A floor robot for 300 kg has a box-shaped welded frame. This part is its side wall: it carries a suspension pivot and closes the electronics bay against wheel dirt. Measure y rearward from the drive axle and z up from the floor, in mm.

- Floor plate: 6 thick, top at z 53, with slots 40.5 long centred at y −60 and 240.
- Cross walls: y −215 to −209 and y 410 to 416, up to z 295, where a lid's foam seal lies.
- Pivot shaft: 25 diameter at y −235, z 84, in line with the opposite wall; 1,100 N. A 50 mm collar bears on the outer face, with M5 screws 19 above and below the shaft.
- Motor socket: M20 × 1.5 at y −78, z 150.
- Cable seals: 30 mm holes at y −125 and 95, z 250.
- Ahead of the front wall, room ends at z 115 and y −345.
- 600 a year.

The wall needs many accurately placed holes and no bends, so I cut it by laser from 6 mm S235, which welds readily to the floor plate. Six millimetres gives the motor socket four turns of thread.

Two tabs, 40 long and 5 deep, drop into the floor's slots and place the wall for welding. They end 1 short of the floor's underside. The rear edge stops at y 413, halfway across the rear wall, so the half-open corner takes the weld.

Ahead of the front wall the plate steps down to z 111, 2 above the collar, so the collar's whole face is backed. From there a low toe runs to y −335 and ties the pivot to the floor plate on both sides of the shaft.

The shaft's bore has 0.5 lead-ins and is reamed after welding, in line with the opposite wall. Bearing pressure is 1,100/(25 × 5) = 9 N/mm². There are no other openings, so the bay stays closed.

CAD program (CadQuery, mm):

```python
"""Side plate. Drawn as it stands: x along the robot, y up. It closes the electronics bay against the wheels."""

import cadquery as cq

BASE_Z, PLATE = 47, 6
FLOOR_Z = BASE_Z + PLATE
DECK_Z = 347
DECK_T = 4
BEAM = 40
BEAM_Z = DECK_Z - DECK_T - BEAM
FRONT_Y = -215
REAR_Y = 416
TOE_Y = -335
TOE_Z = 95
INSTEP_Z = 111
CAP_T = 8
FRAME_Z = BEAM_Z - CAP_T
TAB_L = 40
TAB_H = 5
TABS_Y = (-60, 240)
BUSH_HOLE = 30
SIDE_BUSHES_Y = (-125, 95)
LANE_Z = 250
MOTOR_SOCKET = (-78, 150)
MOTOR_THREAD = 20
PIVOT_Y = -235
PIVOT_Z = 84
SHAFT_D = 25
COLLAR_D = 50
COLLAR_SCREW = 19
LEAD_IN = 0.5
SIDES = (1, -1)

COLLAR_SCREWS = [(PIVOT_Y, PIVOT_Z + s * COLLAR_SCREW) for s in SIDES]

heel_y = REAR_Y - PLATE / 2  # a half-open corner takes the rear weld
plate = (
    cq.Workplane("XY")
    .polyline(
        [
            (TOE_Y, FLOOR_Z),
            (heel_y, FLOOR_Z),
            (heel_y, FRAME_Z),
            (FRONT_Y, FRAME_Z),
            (FRONT_Y, INSTEP_Z),
            (PIVOT_Y - COLLAR_D / 2, INSTEP_Z),
            (TOE_Y, TOE_Z),
        ]
    )
    .close()
    .extrude(PLATE)
    .edges(cq.selectors.NearestToPointSelector((FRONT_Y, INSTEP_Z, PLATE / 2)))
    .fillet(6)
)

tabs = (
    cq.Workplane("XY")
    .pushPoints([(y, FLOOR_Z - TAB_H / 2) for y in TABS_Y])
    .rect(TAB_L, TAB_H)
    .extrude(PLATE)
)

plate = (
    plate.union(tabs)
    .faces(">Z")
    .workplane(origin=(0, 0, 0))
    .pushPoints([(y, LANE_Z) for y in SIDE_BUSHES_Y])
    .hole(BUSH_HOLE)
    .pushPoints(COLLAR_SCREWS)
    .hole(5.5)
    .pushPoints([MOTOR_SOCKET])
    .hole(MOTOR_THREAD)
    .pushPoints([(PIVOT_Y, PIVOT_Z)])
    .hole(SHAFT_D)
)

# a lead-in at both ends of the shaft bore
result = (
    plate.edges("%CIRCLE")
    .filter(lambda e: abs(e.radius() - SHAFT_D / 2) < 1e-6)
    .chamfer(LEAD_IN)
)
```
